- The fixed half of a quick-change joint: it stays on the robot while the gripper below comes off for cleaning.
- Datum: the turning axis, with x along the gripper.
- Above: a round spacer, 52 mm across, with a 19.92 mm pilot 2.5 mm high and a 5 mm dowel at x -11.1, y 11.1. Four M5 screws on a 31.5 mm circle, on the x and y axes, come up from below.
- Below: the gripper's flat bar, 152 x 46 mm, must bear flat. It brings two 4 mm dowels at x ±36, y 8, standing 5 mm high.
- Two M6 wing screws at x ±66 go down into the bar.
- A 5 mm gauge pin passes at x 40, y 0.
- Load: about 125 N pulling down in a fast lift.
- One for each robot, 100 a year.

The bar below must lie flat and return to the same place, so this is a plain plate with accurate holes, milled from 6061-T6.

At 6 mm it is thicker than the 5 mm dowels are high. Half the 125 N hangs on each wing screw and pulls the plate away from the spacer, so it bends about the M5 screws, 50 mm further in, where a countersink leaves 35 mm of its width: 62 × 50 / (35 × 6² / 6) = 15 MPa, far below the 240 MPa at which 6061-T6 yields. The outline is 148 x 46 mm with round ends, so nothing stands out past the bar.

The middle hole is 20 mm and centres on the pilot. The dowel holes are 0.05 mm over size, so the gripper drops off by hand. As both bar dowels lie on one side of the axis, it cannot go on turned round.

The M5 screws are countersunk from below to leave the face flat. Their cones come within 0.15 mm of the middle hole at the surface. That thin edge carries nothing, but it must be deburred with care.

The part in FreeCAD (millimetres):

```python
"""Tool plate. z = 0 is its underside."""

import math
import FreeCAD as App
import Part
from FreeCAD import Vector

CLEAR = {3: 3.4, 4: 4.5, 5: 5.5, 6: 6.6, 8: 9, 10: 11, 12: 13.5}
FLANGE_CIRCLE = 31.5
FLANGE_RECESS = 20
FLANGE_DOWEL = 5
TURN_GAUGE = 5
TURN_GAUGE_R = 40
PLATE_LONG = 148
PLATE_WIDE = 46
PLATE_THICK = 6
KNOB_X = 66
TOOL_DOWEL, TOOL_DOWEL_X, TOOL_DOWEL_Y, PLATE_DOWEL_PLAY = 4, 36, 8, 0.05  # both on one side, so that the tool goes on one way only


def polar(r, angle):
    return r * math.cos(math.radians(angle)), r * math.sin(math.radians(angle))


def circle_of(d, angles):
    return [polar(d / 2, a) for a in angles]


def half(*points):
    """Half the section of a round piece, from (radius, z) corners."""
    corners = [Vector(r, 0, z) for r, z in points]
    return Part.Face(Part.makePolygon(corners + corners[:1]))


def solid_of(section):
    return section.revolve(Vector(0, 0, 0), Vector(0, 0, 1), 360)


def countersunk(d, deep):
    """The hole for an ISO 10642 screw."""
    head, hole = 1.12 * d, CLEAR[d] / 2
    return solid_of(half((0, 0), (head, 0), (hole, hole - head), (hole, -deep), (0, -deep)))


def facing(origin, way):
    """A place whose z points along way."""
    return App.Placement(Vector(*origin), App.Rotation(Vector(0, 0, 1), Vector(*way)))


def slot(length, width):
    r = width / 2
    x = length / 2 - r
    return Part.Face(Part.Wire([
        Part.LineSegment(Vector(-x, -r, 0), Vector(x, -r, 0)).toShape(),
        Part.Arc(Vector(x, -r, 0), Vector(x + r, 0, 0), Vector(x, r, 0)).toShape(),
        Part.LineSegment(Vector(x, r, 0), Vector(-x, r, 0)).toShape(),
        Part.Arc(Vector(-x, r, 0), Vector(-x - r, 0, 0), Vector(-x, -r, 0)).toShape(),
    ]))


def hole(d, x, y):
    return Part.makeCylinder(d / 2, PLATE_THICK, Vector(x, y, 0))


TOOL_SCREW_ANGLES = range(0, 360, 90)
FLANGE_SCREWS = circle_of(FLANGE_CIRCLE, TOOL_SCREW_ANGLES)
FLANGE_DOWEL_AT = polar(FLANGE_CIRCLE / 2, 135)
KNOBS = [(s * KNOB_X, 0) for s in (-1, 1)]
TOOL_DOWELS = [(s * TOOL_DOWEL_X, TOOL_DOWEL_Y) for s in (-1, 1)]

plate = slot(PLATE_LONG, PLATE_WIDE).extrude(Vector(0, 0, PLATE_THICK))
holes = [hole(FLANGE_RECESS, 0, 0)]
holes += [hole(CLEAR[6], x, y) for x, y in KNOBS]
holes += [hole(TOOL_DOWEL + PLATE_DOWEL_PLAY, x, y) for x, y in TOOL_DOWELS]
holes.append(hole(FLANGE_DOWEL + PLATE_DOWEL_PLAY, *FLANGE_DOWEL_AT))
holes.append(hole(TURN_GAUGE, TURN_GAUGE_R, 0))
for x, y in FLANGE_SCREWS:
    place = facing((x, y, 0), (0, 0, -1))
    holes.append(countersunk(5, PLATE_THICK).transformed(place.toMatrix()))

result = plate.cut(holes)
Part.show(result)
```
